- Grips the upper end of a fuse tube, gives the worker's stick a hold, and carries a pivoting contact lever.
- Datum: the tube's axis, 24 mm from its upper end. The tube is 30 mm across, glass-epoxy, and must not be drilled.
- Stick: a finger up to 16 mm thick, on the side away from the insulator. It pushes with up to 200 N and pulls with up to 150 N.
- Lever: turns on a 5 mm pin, 11 mm toward the tube's end and 61 mm off the axis, on the insulator's side. It leaves 13 mm of width for this part.
- Armed, the lever's finger rests 18 mm toward the end and 20 mm off the axis. Released, the lever must stop after 28°.
- The fuse link loads the lever with 35 N, and up to 73 N on opening.
- 20,000 a year, outdoors for twenty years.

One folded strip does all three jobs, so no eye or lug has to be welded on.

- **Grip:** the strip is wrapped round both sides of the tube. Its two cheeks stay 8 mm apart below, where an M8 bolt 25 mm from the axis draws them together. If they met, the bolt could not tighten the wrap.
- **Eye:** 19 mm, which gives the 16 mm finger 3 mm of play. It runs through both cheeks under the closed fold. A 200 N push bears on 2 x 2 x 16 mm, about 3 MPa.
- **Lever:** the cheeks measure 12 mm over their outsides and fit the 13 mm space. Their edge stops the armed finger, and a heel beyond the 5.3 mm pin hole stops the lever after release.
- **Sheet:** 2 mm, 36 mm wide along the tube. The folds have an inside radius of only 1 mm, so it is soft DC01.

A progressive die shapes both halves and then folds them together. Zinc follows.

The model, in CadQuery:

```python
"""Upper collar."""

from math import cos, radians, tan
import cadquery as cq

HOLE_M8 = 9
PIN_D = 5
PIN_PLAY = 0.3
TUBE_D = 30
COLLAR_W = 36
COLLAR_T = 2
COLLAR_R = 1
CHEEK_GAP = 8
COLLAR_BOLT_Z = -25
COLLAR_WRAP = 100  # each side is wrapped in one stroke and runs out in short flats
EYE_TOP = 46
EYE_AT = (3.5, 31)
EYE_D = 19
LATCH_AT = (-11, -61)


def rounded(*corners):
    """A polygon; a third number on a corner is its radius."""
    points = [c[:2] for c in corners]
    sketch = cq.Sketch().polygon(points + points[:1])
    for x, y, radius in (c for c in corners if len(c) == 3):
        sketch = sketch.vertices(cq.selectors.NearestToPointSelector((x, y, 0))).fillet(radius).reset()
    return sketch


def outline(top, t):
    """The edge view of the collar, filled, at t outside the strip's inner face."""
    slit, wrap, tight = CHEEK_GAP / 2 + t, TUBE_D / 2 + t, COLLAR_R + COLLAR_T - t
    apex, slope = wrap / cos(radians(COLLAR_WRAP / 2)), tan(radians(COLLAR_WRAP / 2))
    half = [
        (slit, -3 * TUBE_D),
        (slit, (slit - apex) / slope, tight),
        (apex, 0, wrap),
        (slit, (apex - slit) / slope, tight),
        (slit, top - COLLAR_T + t, COLLAR_R + t),
    ]
    return rounded(*half, *[(-y, *rest) for y, *rest in half[::-1]])


def collar(top, cheek, holes):
    """One strip, folded at the top and wrapped round the tube; a bolt across the open slit draws it tight."""
    side = COLLAR_W / 2
    inside = cq.Workplane("YZ").placeSketch(outline(top, 0)).extrude(COLLAR_W, both=True)
    profile = (
        cq.Workplane("XZ")
        .placeSketch(rounded((side, top + 1), (-side, top + 1), *cheek))
        .extrude(TUBE_D, both=True)
    )
    part = (
        cq.Workplane("YZ")
        .placeSketch(outline(top, COLLAR_T))
        .extrude(COLLAR_W, both=True)
        .cut(inside)
        .intersect(profile)
    )
    for centre, d in [((0, COLLAR_BOLT_Z), HOLE_M8), *holes]:
        part = part.cut(cq.Workplane("XZ").moveTo(*centre).circle(d / 2).extrude(TUBE_D, both=True))
    return part


side, (x, z) = COLLAR_W / 2, LATCH_AT
heel = (x - 1, z - 14.5, 2)  # stops the tripped contact

result = collar(EYE_TOP, [(-side, z - 2, 7), heel, (side, -23, 5)], [(EYE_AT, EYE_D), (LATCH_AT, PIN_D + PIN_PLAY)])
```
